- Closes the front or the rear of a camera head's drive housing against rain; both ends are alike.
- Datum: the head's upright axis at its underside.
- Two side plates, 110 apart between their flanges, stand left and right. Their outline is 147.5 high and reaches 81.5 from the axis, with 7.5 corners.
- Seat below: a land at 3 up, from 55.25 to 66 out, with M3 threads at 61 out and ±38 across.
- Seat above: a land at 145 up, to 11 out, with M3 threads at 6 out and ±30 across.
- Foam strip, 3 thick, runs round inside and is to be squeezed to 2.
- Must come off for service without disturbing the drives.
- 400 a year, in sun and rain.

One folded sheet can close front, top and bottom together, leaving only its rim to seal. I bend it as a U from 3 mm 5052-H32: 148 high, 82 deep, with a long lip on top and a short one of 26.5 mm underneath. At 3 mm the lips fill the depth of the lands and end flush with the head's underside.

Width is 109.5 mm, which leaves 0.25 mm to each side plate's flange. The outside bend radius is 8 mm, so the corners follow the plates' outline. The upper lip stops 0.25 mm short of the axis, where the opposite cover begins.

Four countersunk M3 screws hold it, two in each lip. They pull the lips onto solid lands, so the foam is squeezed to its set 2 mm however hard they are tightened. The cover then slides off straight outward, and the drives stay where they are.

The part in CadQuery (millimetres):

```python
"""Head cover. x points outward from the head's upright axis; z = 0 is the ground, 1027 below the head's underside."""

import cadquery as cq

CLEAR = {2: 2.4, 3: 3.4, 4: 4.5, 5: 5.5, 6: 6.6, 8: 9}  # ISO 273 medium
SINK = {3: 6.9, 4: 9.2, 5: 11.4, 6: 13.7}  # countersinks for ISO 10642

HEAD_BOTTOM = 1027
HEAD_TOP = 1175
COVER_HALF = 55
COVER_T = 3
COVER_BEND = 5
COVER_GAP = 0.25
HEAD_L = 164
COVER_LIP = 55.5
COVER_LINE = [(COVER_LIP, HEAD_BOTTOM), (HEAD_L / 2, HEAD_BOTTOM), (HEAD_L / 2, HEAD_TOP), (COVER_GAP, HEAD_TOP)]
COVER_INSIDE = [
    (COVER_GAP, HEAD_TOP - COVER_T),
    (HEAD_L / 2 - COVER_T, HEAD_TOP - COVER_T),
    (HEAD_L / 2 - COVER_T, HEAD_BOTTOM + COVER_T),
    (COVER_LIP, HEAD_BOTTOM + COVER_T),
]
LIP_SCREWS = [(61, -38), (61, 38)]
TOP_SCREWS = [(6, -30), (6, 30)]

cover = (
    cq.Workplane("XZ")
    .polyline(COVER_LINE + COVER_INSIDE)
    .close()
    .extrude(COVER_HALF - COVER_GAP, both=True)
)

# bends: inside, then outside
cover = cover.edges("|Y").edges(">>X[-2]").fillet(COVER_BEND)
cover = cover.edges("|Y").edges(">X").fillet(COVER_BEND + COVER_T)

cover = (
    cover.faces("<Z")
    .workplane(origin=(0, 0, HEAD_BOTTOM))
    .pushPoints(LIP_SCREWS)
    .cskHole(CLEAR[3], SINK[3], 90, depth=COVER_T)
)
cover = (
    cover.faces(">Z")
    .workplane(origin=(0, 0, HEAD_TOP))
    .pushPoints(TOP_SCREWS)
    .cskHole(CLEAR[3], SINK[3], 90, depth=COVER_T)
)

result = cover
```
